A small acetal pulley in a robot's belt drive needs a fixed pin to turn on and something to keep it from climbing off. From the top of the ABS boss on which the pulley stands (z 0), a blind 1.98 mm hole goes down 3.9 mm to a floor 0.8 mm thick; the pulley has a 2.2 mm bore, a hub 4.2 mm across that ends at z 4.2, and round it a recess 6.6 mm across that opens at z 5.2, with a circuit board at z 6.3. The belt and gear pull sideways with up to 2 N at z 3.5 while the pulley turns at 267 rpm, the pin goes in last and from above, and 200,000 a year are made.

One headed pin does both jobs, where a plain pin would need a clip or washer as well. It has a 2 mm shank 8.3 mm long and a head 3.6 mm across and 0.8 mm high, headed from C10C wire.

The foot stands on the floor of the blind hole, and that sets the height: the head's underside comes to 8.3 - 3.9 = 4.4 mm, 0.2 mm over the hub. Standing there, it can't clamp the pulley. But the floor is only 0.8 mm of ABS, and the 1.6 mm foot shears through it at about π x 1.6 x 0.8 x 25 MPa = 100 N, so the press must stop as the foot lands. The head overlaps the bore by 0.7 mm all round, and its top lies level with the recess's mouth, clear of the board.

A 2 N pull at 3.5 mm bends the shank with 7 N mm, or 7/0.785 = 9 MPa, so 2 mm is ample. A knurl on the part in the boss keeps the pin from turning with the pulley, and the point at the foot, 0.2 mm, finds the hole. A plain 2 mm shank would bite only 0.01 mm into the hole's wall, and could work loose as the ABS creeps. So the knurl has 12 straight ridges, 2.1 mm across, from 0.5 to 3.5 mm above the foot. It bites 0.06 mm into the hole's wall and still passes the pulley's 2.2 mm bore.

CAD program (OpenSCAD, mm):

```openscad
// Pulley pin. Its head keeps the pulley on; the knurl on the part in the boss keeps it from turning.
// Here z 0 is the pin's foot, 3.9 below the top of the boss

$fn = 96;

SHAFT_D = 2;
PIN_HEAD = [3.6, 0.8];  // the head's diameter and height
PIN_L = 8.3;            // the shank's length
KNURL_D = 2.1;          // over the ridges, to pass the pulley's 2.2 bore
KNURL_ENDS = [0.5, 3.5];  // heights above the foot

module pin_section() {
    head = PIN_HEAD[0];
    high = PIN_HEAD[1];
    polygon([
        [0, 0],
        [SHAFT_D / 2 - 0.2, 0],
        [SHAFT_D / 2, 0.2],
        [SHAFT_D / 2, PIN_L],
        [head / 2, PIN_L],
        [head / 2, PIN_L + high - 0.2],
        [head / 2 - 0.2, PIN_L + high],
        [0, PIN_L + high]
    ]);
}

module pin() {
    rotate_extrude() pin_section();
    // the corners of three squares make the knurl's 12 ridges
    translate([0, 0, KNURL_ENDS[0]])
        linear_extrude(height = KNURL_ENDS[1] - KNURL_ENDS[0])
            for (a = [0, 30, 60])
                rotate(a) circle(d = KNURL_D, $fn = 4);
}

pin();
```
